A tilting cradle is driven by a gearhead in one of its two columns. This wall is the column's front, and carries the gearhead.

- Datum: the top of the column's foot, on which the wall stands. The tilt axis is 480 mm above it.
- Gearhead: body 196 mm, which passes through the wall. Its flange, 238 mm across, bears on the front, and has sixteen M10 threads on a 218 mm circle. The screws come from behind.
- Torque about the axis: 1500 N m held, 3900 N m peak; weight about 4 kN.
- The flange must seat square, though the column is a weldment.
- From axis height upward, a rod on the turning work sweeps all space more than 174 mm from the axis.
- Side plates, 6 mm thick, are welded on behind and follow the wall's outline.
- A reference mark for the tilt's zero is wanted.
- 150 a year.

The flange sets the width: 256 mm leaves 9 mm beside it. The wall is 614 mm high, so its top lies 134 mm above the axis. A square corner there would be √(128² + 134²) = 185 mm from the axis, in the rod's path. Cutting the corners by 72 mm keeps everything within 145 mm, 29 mm clear.

It is laser-cut from 20 mm S235. If the plate beside the bore took 3900 N m alone, it would see about 47 MPa at the screw holes nearest axis height, and the side plates help.

The bore is cut small. After welding, a recess 240 mm across and 1 mm deep is faced, and the bore finished to 196.06 mm from the same zero, so seat and pilot are square. Sixteen 11 mm holes take the screws. Four 9 mm holes hold the column on the mill, and a drilled mark in the top edge shows zero.

The model, in OpenSCAD:

```openscad
// Drive wall, lying on its front: y runs up from the top of the column's foot, and z from front to back.
// The gearhead's flange seats in a recess that is faced with its bore, after welding.

$fn = 96;
eps = 0.01;

CLEAR_M8 = 9;  // ISO 273 medium
CLEAR_M10 = 11;
ZERO_MARK = [3.5, 3];  // one on each side of a joint: the two line up at its zero, where its encoder is set
PILOT_PLAY = 0.06;  // on the diameter of every spigot
LEAD_IN = 0.6;
STOCK = 3;  // the cut for the zero mark starts so far above the edge
FACING = 1;  // milled off a 20 mm plate after welding
TILT_REDUCER_OD = 238;
TILT_REDUCER_CIRCLE = 218;
TILT_REDUCER_COUNT = 16;
TILT_REDUCER_BODY = 196;
RAIL_H = 90;
PANEL_T = 6;
DECK_Z = RAIL_H + PANEL_T;
TILT_Z = 676;
BEAM = [120, 60];
BEAM_PLATE_T = 19;
BEAM_Z = DECK_Z + BEAM[1] + BEAM_PLATE_T;
COLUMN_FOOT = [450, 130, 19];
SHIM = [COLUMN_FOOT[0], 45, 2];
COLUMN_Z = BEAM_Z + SHIM[2] + COLUMN_FOOT[2];
COLUMN_W = 256;
COLUMN_H = 614;
COLUMN_CHAMFER = 72;
COLUMN_WRAP_T = 6;
COLUMN_WALL_T = 20;
COLUMN_BEND = 8;
WALL_TOOLING_HOLES = [[100, -85], [45, -125], [-45, -125], [-100, -85]];  // from the tilt axis; hold the drive column on the mill
COLUMN_AXIS = TILT_Z - COLUMN_Z;

// A hole right through the wall.
module through(d) {
    translate([0, 0, -eps])
        cylinder(d = d, h = COLUMN_WALL_T + 2 * eps);
}

// A bore that takes a spigot of diameter d, with its lead-in.
module seat(d, depth) {
    r = (d + PILOT_PLAY) / 2;
    rotate_extrude($fn = 360)
        polygon([
            [0, -eps], [r + LEAD_IN, -eps], [r + LEAD_IN, 0],
            [r, LEAD_IN], [r, depth], [0, depth]
        ]);
}

// A blind hole that ends in the drill's point.
module drilled(d, depth) {
    rotate_extrude()
        polygon([[0, -depth - d / 2 * tan(31)], [d / 2, -depth], [d / 2, 0], [0, 0]]);
}

module zero_mark() {
    translate([0, 0, STOCK])
        drilled(ZERO_MARK[0], ZERO_MARK[1] + STOCK);
}

// The column's outline: rounded at its chamfers, square at its foot.
module column_outline() {
    x = COLUMN_W / 2;
    r = COLUMN_BEND + COLUMN_WRAP_T;
    intersection() {
        offset(r = r) offset(delta = -r)
            polygon([
                [x, -2 * r], [x, COLUMN_H - COLUMN_CHAMFER], [x - COLUMN_CHAMFER, COLUMN_H],
                [-x + COLUMN_CHAMFER, COLUMN_H], [-x, COLUMN_H - COLUMN_CHAMFER], [-x, -2 * r]
            ]);
        translate([-COLUMN_W, 0])
            square([2 * COLUMN_W, 2 * COLUMN_H]);
    }
}

difference() {
    linear_extrude(COLUMN_WALL_T)
        column_outline();

    translate([0, COLUMN_AXIS, 0]) {
        // the recess for the gearhead's flange
        translate([0, 0, -eps])
            cylinder(d = TILT_REDUCER_OD + 2, h = FACING + eps, $fn = 360);
        translate([0, 0, FACING])
            seat(TILT_REDUCER_BODY, COLUMN_WALL_T);

        // case screws
        for (k = [0 : TILT_REDUCER_COUNT - 1])
            rotate([0, 0, (k + 0.5) * 360 / TILT_REDUCER_COUNT])
                translate([TILT_REDUCER_CIRCLE / 2, 0, 0])
                    through(CLEAR_M10);

        for (p = WALL_TOOLING_HOLES)
            translate(p)
                through(CLEAR_M8);
    }

    translate([0, COLUMN_H, COLUMN_WALL_T / 2])
        rotate([-90, 0, 0])
            zero_mark();
}
```
